Please design the upright that closes the left side and back of a freezer drawer rack and also holds the decks' right rear corners. The rest of the right side must stay open, because the joining tool works from there.

Measure from the rack's front edge (x = 0) and underside (z = 0). Four decks, 0.6 or 0.8 mm thick, are 136.4 mm wide over their side flanges and end at x = 550.5. At the right rear their faces for joining run from x = 536.5 to 550.5. Joint heights at the front (x = 6 and 19) and rear corners are z = 9, 60, 111 and 145. Along the left side the decks also offer flanges at z = 9, 42.6, 93.6 and 145.

Drawers pushed home must stop against the back at x = 551.4. The rack is 154 mm high and stands on its lowest deck. A frozen drawer may be jerked forward with 100 N. Expect -86 to 121 °C and wet cleaning; 1,000 a year.

Three jobs, one blank: the left side, the back and a 15 mm rear post on the right are a single 0.6 mm sheet of stainless steel 304, laser cut and bent twice on the press brake. Separate pieces would add seams at the corners and more to align.

The sheet laps outside the decks, so its inner faces are 136.4 mm apart and the back's inner face lies at x = 551.4. An inside bend radius of 0.6 mm starts 0.3 mm behind the decks' ends.

It is 150 mm high, centred on the rack. The 2 mm left at each end keeps its cut edge off the freezer shelf. The free corners are rounded to 3 mm.

Each deck gets two spot welds at every corner the wall covers, and five more along the left side at 90 mm pitch. I expect local yield in the wall from a jerk of about 70 N, so the 100 N case must be tested.

CAD program (CadQuery, mm):

```python
"""Wall. Closed left side, back and rear post in one; z = 0 is half its height."""

import cadquery as cq

LENGTH, WIDTH, HEIGHT = 552, 138, 154
DRAWERS, DRAWER_PITCH = 3, 51
BAYS, BAY_PITCH = 6, 90  # a bay is 89.4 long or more and 129.6 to 131.6 wide, loose on the ANSI/SLAS 1 footprint of 127.76 x 85.48
SHEET = 0.6
POST_T = 1.0
CORE_W = WIDTH - POST_T - SHEET  # over the flanges of top, base and shelves
UPRIGHT_H = 150
POST_W, POST_R, REAR_POST_W = 25, 3, 15
WELD_D, WELD_DENT = 3, SHEET / 10  # the electrodes press these dents when the pieces are welded in their jigs; nothing cuts them
WELD_UP, FRONT_WELD_PITCH, REAR_WELD_PITCH = 9, 13, 6
SETBACK = 6  # keeps the hanging handle inside the frame
DRAWER_L = LENGTH - SHEET - SETBACK
LEVELS = [SHEET + i * DRAWER_PITCH for i in range(DRAWERS)]  # the faces that the drawers slide on
WELD_ROWS = [i * DRAWER_PITCH + WELD_UP - HEIGHT / 2 for i in range(DRAWERS)] + [HEIGHT / 2 - WELD_UP]
DIVIDER_X = [SETBACK + (DRAWER_L + SHEET) / 2 + (i - BAYS / 2) * BAY_PITCH for i in range(1, BAYS)]
POST_WELD_X = [(POST_W + s * FRONT_WELD_PITCH) / 2 for s in (-1, 1)]
FRONT_WELDS = [(x, z) for z in WELD_ROWS for x in POST_WELD_X]
REAR_WELDS = [(LENGTH - (REAR_POST_W - s * REAR_WELD_PITCH) / 2, z) for z in WELD_ROWS for s in (-1, 1)]
FLANGE_ROWS = [WELD_ROWS[0], *[z - WELD_UP - HEIGHT / 2 for z in LEVELS[1:]], WELD_ROWS[-1]]
SIDE_WELDS = FRONT_WELDS + REAR_WELDS + [(x, z) for z in FLANGE_ROWS for x in DIVIDER_X]  # on the closed side


def weld_spots(plane, spots, depth):
    return plane.pushPoints(spots).circle(WELD_D / 2).extrude(depth)


# The left side, the back and the rear post
inner, outer = CORE_W / 2, CORE_W / 2 + SHEET
wall = (
    cq.Workplane("XY", origin=(0, 0, -UPRIGHT_H / 2))
    .polyline([
        (0, outer),
        (LENGTH, outer),
        (LENGTH, -outer),
        (LENGTH - REAR_POST_W, -outer),
        (LENGTH - REAR_POST_W, -inner),
        (LENGTH - SHEET, -inner),
        (LENGTH - SHEET, inner),
        (0, inner),
    ])
    .close()
    .extrude(UPRIGHT_H)
)
# Bends, inside and outside
wall = wall.edges("|Z").edges(">>X[-2]").fillet(SHEET)
wall = wall.edges("|Z").edges(">>X[-1]").fillet(2 * SHEET)
wall = wall.edges("|Y").edges(">>X[0] or >>X[1]").fillet(POST_R)

for side, spots in ((1, REAR_WELDS), (-1, SIDE_WELDS)):
    plane = cq.Workplane("XZ", origin=(0, -side * outer, 0))
    wall = wall.cut(weld_spots(plane, spots, -side * WELD_DENT))

result = wall
```
